The body of a throwaway air inlet valve stands in a 1/4-28 UNF port in a PTFE bottle cap (mouth 6.5 mm, flat floor 8.4 mm down with a 3.3 mm hole) and seals there at 0.15 N m. Heights from the mouth: a rubber duckbill, rim 7 by 1.2 mm, barrel 4.2 mm, hangs from a seat at 19.6 down to 13.3; a 15.1 mm retainer needs a stop at 21.6; a lid enters from above with a 15.84 mm snap bead, its holding flank at 26.8 to 27, and four tabs on the diagonals down to 23.6, between radii 9.1 and 10.8, flanks 5 to 5.8 mm from the centrelines; and a label clip, free bore 7.7 mm with a 1.2 mm slot, swivels at 11.7. Each of 20,000 a year passes 300 ml/min of air, meets solvent vapour and may be knocked sideways with 20 N at 30.8.

PP V0 suits a disposable part that meets only vapour, and injection moulding gives thread, stem and cup in one shot.

The tip's land, 3.9 to 4.4 mm across, reaches 8.6 mm down and so beds 0.2 mm into the floor before the 8 mm shoulder lands on the cap. The shoulder ends the turn and braces the stem. Without it, the knock's 616 N mm would put 45 MPa on the thread's root.

The 8 mm stem springs the clip open, and a collar 0.9 mm thick runs in the clip's slot. Inside, the air way is 2 mm at the tip and 5 mm round the duckbill.

The cup has a 15.4 mm bore with a snap groove 0.04 mm a side tighter than the bead, so the bead seals too. Four outside recesses take the tabs, and small nibs at their mouths reduce the play. Split jaws form the outside above the tip, whose land comes from a seamless cavity. They open first, so the cup can swell as the groove strips off the core.

The model, in CadQuery:

```python
"""Valve body."""

import cadquery as cq

UNF_D = 6.35
PORT_DEPTH = 8.4
MALE_THREAD = 5.6
TUBE_BORE = 3.3  # the hole in the port's floor
TIP_D, TIP_LAND, TIP_BITE = 4.8, (3.9, 4.4), 0.2  # the narrow land beds in the port's floor
TIP_Z, TIP_BACK, TIP_ROOT = -PORT_DEPTH - TIP_BITE, -PORT_DEPTH + TIP_BITE, -MALE_THREAD - 0.6
STEM_D, STEM_TOP, COLLAR_D, COLLAR_Z, COLLAR_T = 8, 18.3, 9.4, 11.7, 0.9
CUP_R = (9.85, 10.2)
CUP_Z = (20.5, 29.6)
CUP_BORE, LEDGE_R, LEDGE_Z, STEM_BORE, AIR_BORE = 15.4, 6.1, 21.6, 5, 2
SNAP_Z, SNAP, SNAP_L, SNAP_SQUEEZE, SPIGOT_R = 27, 0.24, 1.5, 0.04, (6.3, 7.68)  # the bead holds and seals all round
TABS = 4
TAB_Z = 23.6
TAB_FLANK = 5.8, 5  # a tab stands at 45 degrees; its flanks lie so far from the X and Y axes, at its tip and its root
RECESS_R, TAB_GAP, NIB, NIB_H = 9, 0.45, 0.3, 0.9
LID_R = 10.9
RIM_D = 7
SEAT_Z = 19.6


def outline(*points, rounds={}):
    """A closed outline as a sketch; rounds gives corners, by their number, a radius."""
    sketch = cq.Sketch().polygon([*points, points[0]])
    for k, radius in rounds.items():
        corner = cq.selectors.NearestToPointSelector((*points[k], 0))
        sketch = sketch.reset().vertices(corner).fillet(radius)
    return sketch.reset()


def turned(sketch):
    """The solid of a section turned about the Z axis."""
    return cq.Workplane("XZ").placeSketch(sketch).revolve(360, (0, 0, 0), (0, 1, 0))


def sealing_tip():
    """Section of the valve's end, from the axis over the land to the start of the thread."""
    return [(0, TIP_BACK), (TUBE_BORE / 2, TIP_BACK), (TIP_LAND[0] / 2, TIP_Z), (TIP_LAND[1] / 2, TIP_Z), (TIP_D / 2 - 0.03, TIP_BACK),
            (TIP_D / 2, TIP_ROOT), (UNF_D / 2, -MALE_THREAD)]


def snap_bead(squeeze=0):
    """Section of the lid's bead, from its lead-in up over its 45 degree holding flank; with squeeze, of the cup's groove."""
    r, crest = SPIGOT_R[1], SPIGOT_R[1] + SNAP - squeeze
    return [(r, SNAP_Z - SNAP_L), (crest, SNAP_Z - SNAP - 0.3), (crest, SNAP_Z - SNAP + squeeze), (r, SNAP_Z)]


def corner_piece(section, flank, radius):
    """What lies of a revolved section beyond two like flanks, one along X and one along Y: a tab, or its recess."""
    piece = turned(outline(*section))
    side = outline(*flank, (2 * LID_R, flank[-1][1]), (2 * LID_R, flank[0][1]), rounds={0: radius})
    for plane in ("XZ", "YZ"):
        piece = piece.intersect(cq.Workplane(plane).placeSketch(side).extrude(2 * LID_R, both=True))
    return piece


stem, bore, top, pocket = STEM_D / 2, CUP_BORE / 2, CUP_Z[1], RIM_D / 2 + 0.1
low, high = COLLAR_Z - COLLAR_T / 2, COLLAR_Z + COLLAR_T / 2
(tip, root), foot, nib = (x - TAB_GAP for x in TAB_FLANK), TAB_Z - TAB_GAP, top - NIB_H
recess = corner_piece([(RECESS_R + 0.1, foot - 1), (LID_R, foot - 1), (LID_R, top), (RECESS_R, top)],
                      [(tip, foot), (root + 0.1, nib), (root + NIB + 0.1, nib), (root + NIB, top)], 0.9)

# sealing tip, 1/4-28 UNF thread, stop shoulder, stem, collar and cup
body = turned(outline(
    *sealing_tip(), (UNF_D / 2, 0), (stem, 0), (stem, low), (COLLAR_D / 2, low),
    (COLLAR_D / 2, high), (stem, high), (stem, STEM_TOP), *zip(CUP_R, CUP_Z), (0, top), rounds={13: 2, 14: 0.4}))

# air passage, pocket for the duckbill's rim, funnel, ledge and snap groove
passage = turned(outline(
    (0, TIP_Z), (AIR_BORE / 2, TIP_Z), (AIR_BORE / 2 + 0.1, 0.5), (STEM_BORE / 2 - 0.16, 3), (STEM_BORE / 2, SEAT_Z),
    (pocket, SEAT_Z), (pocket + 0.05, SEAT_Z + 0.7), (LEDGE_R, LEDGE_Z), (bore - 0.05, LEDGE_Z),
    (bore + 0.03, top - 0.6), (bore + 0.35, top), (0, top), rounds={2: 1, 3: 1, 8: 0.2}))
groove = turned(outline(*snap_bead(SNAP_SQUEEZE)))
body = body.cut(passage).cut(groove)

for k in range(TABS):
    body = body.cut(recess.rotate((0, 0, 0), (0, 0, 1), k * 360 / TABS))

result = body
```
